A friction joint in a lamp arm is two cast cups pulled together by one bolt. Each lamp has three, so 9,000 a year.

The head seats on a flat 24 mm across on the first cup, whose 8.3 mm square hole, 5.5 mm deep, must hold the bolt against turning. Next comes a hollow where wires circle the bolt, as close as 4.7 mm to its axis. The second cup, with an equal hole, ends 23 mm below the seat and turns on the bolt.

Then follow up to 2.5 mm of loose washers, a 1.5 mm washer that must not turn on the bolt, springs 2.7 to 3.2 mm high, and an M8 wing nut 10.4 mm high. That washer's tongue is 2.7 mm wide and ends 2.65 mm from the axis.

The pull is up to 670 N. Sleeves brush the head.

It is a coach bolt with a keyway. At 9,000 a year I have it cold-headed from C10C wire, with rolled threads, and the keyway milled afterwards. Zinc plating finishes it.

The neck is 8 mm square and 5 mm long, so it ends inside the first cup's hole and no corner stands among the wires. The shank behind it stays at the rolling diameter of 7.2 mm. The head is a low dome, 20.4 mm across and 4.4 mm high, which fits the flat and catches nothing.

The length is 40 mm. With the tallest stack the nut's face lies at about 30 mm, so the thread fills nearly the whole nut. The thread starts at 17 mm.

The keyway is 3 mm wide, with its floor 2.5 mm from the axis. It runs from the end up past 22 mm, beyond the keyed washer's place in every stack. One narrow slot leaves most of the thread whole.

The model, in CadQuery:

```python
"""Pivot bolt. Its square neck keys it in one half; the keyway in its thread holds the keyed washer."""

import math

import cadquery as cq

BOLT_D = 8
BOLT_L = 40
BOLT_HEAD_D = 20.4
BOLT_HEAD_H = 4.4
BOLT_EDGE = 0.6
BOLT_NECK_L, BOLT_BLANK_D, BOLT_THREAD_AT, KEYWAY_W, KEYWAY_FLOOR, KEYWAY_AT = 5, 7.2, 17, 3, 2.5, 22

# The domed head is a sphere, level at the axis
dome_h = BOLT_HEAD_H - BOLT_EDGE
dome_r = ((BOLT_HEAD_D / 2) ** 2 + dome_h**2) / (2 * dome_h)
half_angle = math.asin(BOLT_HEAD_D / 2 / dome_r) / 2
dome_mid = (dome_r * math.sin(half_angle), BOLT_HEAD_H - dome_r * (1 - math.cos(half_angle)))

bolt = (
    cq.Workplane("XZ")
    .moveTo(0, -BOLT_L)
    .lineTo(BOLT_D / 2 - 0.8, -BOLT_L)
    .lineTo(BOLT_D / 2, 0.8 - BOLT_L)
    .lineTo(BOLT_D / 2, -BOLT_THREAD_AT)
    .lineTo(BOLT_BLANK_D / 2, -BOLT_THREAD_AT)
    .lineTo(BOLT_BLANK_D / 2, 0)
    .lineTo(BOLT_HEAD_D / 2, 0)
    .lineTo(BOLT_HEAD_D / 2, BOLT_EDGE)
    .threePointArc(dome_mid, (0, BOLT_HEAD_H))
    .close()
    .revolve(360, (0, 0, 0), (0, 1, 0))
)

neck = cq.Workplane("XY").rect(BOLT_D, BOLT_D).extrude(-BOLT_NECK_L).edges("|Z").fillet(0.8)

keyway = (
    cq.Workplane("YZ")
    .workplane(offset=KEYWAY_FLOOR)
    .center(0, -BOLT_L)
    .slot2D(2 * (BOLT_L - KEYWAY_AT) + KEYWAY_W, KEYWAY_W, 90)
    .extrude(BOLT_D)
)

result = bolt.union(neck).cut(keyway)
```
